A floor robot has two keys, power and dock, under one shared cap in its top panel. We need 500,000 caps a year.

Datum: the panel's underside, z up, at the middle of the opening.

- The panel's opening is a slot with round ends, 18 × 32 mm, with straight walls.
- The cap's top lies flush with the panel's surface, at z = 2.1.
- The cap must not come out upward, and goes in from below.
- Two switches lie under the long axis, 7.5 mm either side of the middle. A press at either end must work only the near one.
- Over each switch a soft stud, about 5 mm across, pushes the cap up. Its free top is at z = 0.65.
- The rubber skin round the studs lies at z = −2.2 and must stay clear at rest.
- Free room under the panel: 24 × 36 mm.
- Finger presses of 2 to 3 N, damp cloths, indoor light.

One rigid cap that rocks on two soft studs gives two keys without a hinge. I mould it in PC, which stays stiff in a thin section and takes wiping.

The visible part is 17.5 × 31.5 mm, which leaves 0.25 mm all round in the opening, enough to tilt without rubbing. It narrows by 1° toward the top, and its edge is rounded by 0.4 mm for the finger.

A flange of 20.6 × 34.6 mm, 1.3 mm thick, laps 1.3 mm under the panel on every side and keeps the cap in. Its underside is at z = −1.3, so 0.9 mm remains above the rubber skin.

The underside is hollowed 1.8 mm deep. The ceiling then lies at z = 0.5 and squeezes each stud by 0.15 mm, so the cap sits up against the panel and doesn't rattle. The hollow also leaves a top 1.6 mm thick, close to the flange's thickness, which limits sink marks on the visible face.

CAD program (CadQuery, mm):

```python
"""Key pill. One cap over both keys, power and dock; its origin is the middle of its flange's underside."""

import cadquery as cq

DRAFT = 1.0
WALL = 2.3
DISH_DEPTH = 0.2
PILL = (18, 32)


def stadium(size, z):
    return cq.Workplane("XY", origin=(0, 0, z)).slot2D(size[1], size[0], 90)


pill = stadium((PILL[0] + 2.6, PILL[1] + 2.6), 0).extrude(1.3)
pill = pill.union(
    stadium((PILL[0] - 0.5, PILL[1] - 0.5), 1.3).extrude(WALL - DISH_DEPTH, taper=DRAFT)
)
pill = pill.faces(">Z").edges().fillet(0.4)
pill = pill.cut(stadium((PILL[0] - 3.5, PILL[1] - 3.5), 0).extrude(1.8, taper=DRAFT))

result = pill
```
